On a robot's forearm a small circuit board switches the suction valves. It sits on top of an aluminium manifold and needs a housing against dust and knocks. Measure from the middle of the manifold's top face, x along it.
- Top face: 102 long x 52 wide; the housing stays within it and under 30 high.
- Board: 56 x 44, centred, its upper side 5.6 above the face, already screwed down when the housing goes on. Terminals stand up to 15 above it.
- M3 threads in the manifold at x ±41, y ±20. A separate flat lid closes the top and shares these screws.
- Four leads of 3 to 4 mm, two at each end, run along x at y ±7, 10.5 above the face. Each has a rubber grommet for a 7 mm hole.
- The leads are screwed to the board after the housing is in place.
- Moves with the arm; 200 a year.

Since the leads are connected after the housing is on, it has to be open from above, and the manifold already makes a floor. So this is a frame without top or bottom. At 200 a year I have it sintered in PA12, which needs no mould and no draft, and does not short a loose strand.

It is 92 x 50 outside with 2 mm walls. That leaves 46 mm inside for the 44 mm board, and 16 mm beyond each end of it to bend and screw down the leads. The height of 24 mm gives 18.4 over the board for terminals 15 high.

Solid corner posts, which reach 7 mm into the cavity each way, carry 3.4 mm holes from top to bottom. The screws then press lid, post and manifold together, and the thin walls carry little. Two 7 mm holes in each end wall take the grommets in line with the terminals.

CAD program (CadQuery, mm):

```python
"""Board case."""

import cadquery as cq

M3_CLEAR = 3.4
CASE = (92, 50, 24)
CASE_WALL = 2
CASE_HOLES = (82, 40)
CASE_PORT_Z, CASE_PORT_Y, CASE_PORT_D = 10.5, 7, 7


def make_board_case():
    """A frame; the leads are threaded through its ends and screwed down before the lid goes on."""
    length, width, height = CASE
    case = (
        cq.Workplane("XY")
        .box(length, width, height, centered=(True, True, False))
        .edges("|Z")
        .fillet(3)
    )
    post = cq.Sketch().rect(8, 8).vertices().fillet(2)
    posts = cq.Workplane("XY").rarray(*CASE_HOLES, 2, 2).placeSketch(post).extrude(height)
    cavity = (
        cq.Workplane("XY")
        .rect(length - 2 * CASE_WALL, width - 2 * CASE_WALL)
        .extrude(height)
        .cut(posts)
    )
    screws = cq.Workplane("XY").rarray(*CASE_HOLES, 2, 2).circle(M3_CLEAR / 2).extrude(height)
    ports = (
        cq.Workplane("YZ")
        .pushPoints([(CASE_PORT_Y, CASE_PORT_Z), (-CASE_PORT_Y, CASE_PORT_Z)])
        .circle(CASE_PORT_D / 2)
        .extrude(length, both=True)
    )
    return case.cut(cavity).cut(screws).cut(ports)


result = make_board_case()
```
